Half the weight of a tilting cockpit passes through this leg, from a central crown to a foot at the side of the base. Measure sideways from the machine's middle and down from the crown's centreline. The crown is a level 50 x 30 mm tube, 30 mm high, that ends at 43 mm with a 6.25 degree mitre; the foot offers an upright face at 263 mm, 120 mm long, from 31.5 to 71.5 mm down, and is bolted down at 283 mm. A motor end 64 mm in diameter can lie under the leg, its axis at 160 mm and 77 mm down. The load is 2.5 kN upward at the foot bolts, jolts included. Indoor use, 1,200 a year.

The leg works as a cantilever from the crown: 2,500 x (283 - 43) mm = 600 N·m at its inner end. A 50 x 30 x 3 mm tube laid flat has a modulus of about 3.9 cm³, which makes 154 MPa, within S235's 235.

It continues the crown's section, so the mitred joint matches all round. The slope is 12.5 degrees. The inner end is cut at half of that, to meet the crown's mitre, and the outer end at the full angle, so that it stands flat on the foot's upright face. There the tube covers 33 to 64 mm down, inside the face. That leaves 7 mm below for a full fillet weld, but only 1.9 mm above, where the bead stays small. It is enough: the moment there is 2,500 x (283 - 263) mm = 50 N·m, a twelfth of that at the crown.

The 30 mm depth passes the motor end with just under 3 mm to spare, so a deeper tube is not open to me. The length on the axis is 225 mm. It is sawn from stock, welded and powder coated.

The part in CadQuery (millimetres):

```python
"""Pedestal leg. The origin is the middle of its inner end, on the crown's centreline and 43 mm from the machine's middle.

X runs outward down the leg's slope, and Z points out of its upper face.
"""

import math
import cadquery as cq


def cos(a):
    return math.cos(math.radians(a))


def tan(a):
    return math.tan(math.radians(a))


BEAM = (50, 30, 3, 4.5)
CROWN_HALF = 43
LEG_SLOPE = 12.5
LEG_END = 263


def sawn(section, length, start=0, end=0):
    """A length of tube along X from 0, mitred. Its end cuts lean by start and end."""
    width, height, wall, radius = section
    stock = cq.Workplane("YZ", origin=(-height, 0, 0))
    outer = stock.rect(width, height).extrude(length + 2 * height).edges("|X").fillet(radius)
    bore = (
        stock.rect(width - 2 * wall, height - 2 * wall)
        .extrude(length + 2 * height)
        .edges("|X")
        .fillet(radius - wall)
    )
    side = (
        cq.Workplane("XZ")
        .polyline([
            (-height * tan(start), -height),
            (length - height * tan(end), -height),
            (length + height * tan(end), height),
            (height * tan(start), height),
        ])
        .close()
        .extrude(width, both=True)
    )
    return outer.cut(bore).intersect(side)


def make_pedestal_leg():
    return sawn(BEAM, (LEG_END - CROWN_HALF) / cos(LEG_SLOPE), -LEG_SLOPE / 2, -LEG_SLOPE)


result = make_pedestal_leg()
```
